We need the floor plate of a cargo drone's fuselage, 300 a year. It ties two side beams together and takes the landing legs. Measure x rearward from the aircraft's middle and y from its centreline.

The beams' flanges lie on top, with 4 mm rivets at y ±73 and x -180, -110, -20, 70, 150, 195 and 282. Four leg clamps underneath take M4 screws at x ±180 and ±212, y ±46; each clamp pushes up with 270 N in a hard landing. M3 screws hold the hull at x -150, -28 and 262, y ±56, a power board at x -11 and 125, y ±53, and a flight board at x -119 and -57, y ±31. The hull leaves x -225 to 300 and a width of 172 mm, with its front corners cut at 45 degrees from y 56.

Everything bolts to one level, so a flat plate does the job, and a laser cuts its outline and windows.

The legs set the thickness. A clamp pushes with 270 N at 27 mm from the rivet line, which is 7.3 N m. The narrowest strip there, at the front, is 53 mm wide less two 5.4 mm holes. In 2.5 mm sheet its section modulus is 44 mm³, so it sees 166 MPa against 276 MPa yield for 6061-T6. In 1.5 mm sheet it would see 460 MPa and bend.

Sheet this thin holds fewer than four M4 threads, so the holes are 5.4 and 4.2 mm, for pressed-in M4 and M3 nuts and standoffs. Six windows with 10 mm corners take out about 225 g and leave cross strips where the legs and boards are fixed. The plate is 512 x 164 mm, with its front corners cut to clear the hull.

The model, in build123d:

```python
"""Deck."""

from build123d import *

BOTH = (-1, 1)
CLINCH_HOLE = {3: 4.2, 4: 5.4}
RIVET_HOLE = 4.1
BELLY_SCREWS = (-150, -28, 262)
BELLY_SCREW_Y = 56
FLANGE_HOLE_Y = 73
DECK_T = 2.5
DECK_FRONT = -220
DECK_REAR = 292
DECK_Y = 82
DECK_RIVETS = (-180, -110, -20, 70, 150, 195, 282)
DECK_WINDOWS = ((-146, 42, 92), (-88, 40, 118), (-30, 28, 92), (57, 116, 118), (149, 36, 118), (254, 52, 92))  # x, length, width
POWER_HOLES = (136, 106)
POWER_X = 57
FLIGHT_HOLES = (62, 62)
FLIGHT_X = -88
HOOP_X = 196
LEG_CLAMP_Y = 46
LEG_CLAMP_PITCH = 32


def corners(size):
    return [(i * size[0] / 2, j * size[1] / 2) for i in BOTH for j in BOTH]


def rounded(points, radius, inset=0, on=Plane.XY):
    """A polygon with round corners, drawn in by inset."""
    clockwise = sum(a[0] * b[1] - a[1] * b[0] for a, b in zip(points, (*points[1:], points[0]))) < 0
    with BuildSketch(on) as outline:
        Polygon(*(points[::-1] if clockwise else points), align=None)
        if inset:
            offset(amount=-inset, kind=Kind.INTERSECTION)
        fillet(outline.vertices(), radius - inset)
    return outline.sketch


def pad(size, radius, at=(0, 0), grow=0, on=Plane.XY):
    """A rectangle with round corners, grown all round."""
    with BuildSketch(on) as outline:
        with Locations(at):
            RectangleRounded(size[0] + 2 * grow, size[1] + 2 * grow, radius + grow)
    return outline.sketch


LEG_CLAMPS = [(end * HOOP_X, side * LEG_CLAMP_Y) for end in BOTH for side in BOTH]
BELLY_POINTS = [(x, side * BELLY_SCREW_Y) for x in BELLY_SCREWS for side in BOTH]
LEG_BOLTS = [(x + k * LEG_CLAMP_PITCH / 2, y) for x, y in LEG_CLAMPS for k in BOTH]
POWER_POINTS = [(POWER_X + x, y) for x, y in corners(POWER_HOLES)]
FLIGHT_POINTS = [(FLIGHT_X + x, y) for x, y in corners(FLIGHT_HOLES)]

half = ((DECK_FRONT, DECK_Y - 24), (DECK_FRONT + 24, DECK_Y), (DECK_REAR, DECK_Y))
with BuildPart() as deck:
    with BuildSketch():
        add(rounded([*half, *((x, -y) for x, y in half[::-1])], 4))
        for x, *size in DECK_WINDOWS:
            add(pad(size, 10, (x, 0)), mode=Mode.SUBTRACT)
        for points, d in (([(x, side * FLANGE_HOLE_Y) for x in DECK_RIVETS for side in BOTH], RIVET_HOLE), (LEG_BOLTS, CLINCH_HOLE[4]), (POWER_POINTS + BELLY_POINTS + FLIGHT_POINTS, CLINCH_HOLE[3])):
            with Locations(*points):
                Circle(d / 2, mode=Mode.SUBTRACT)
    extrude(amount=DECK_T)

result = deck.part
```
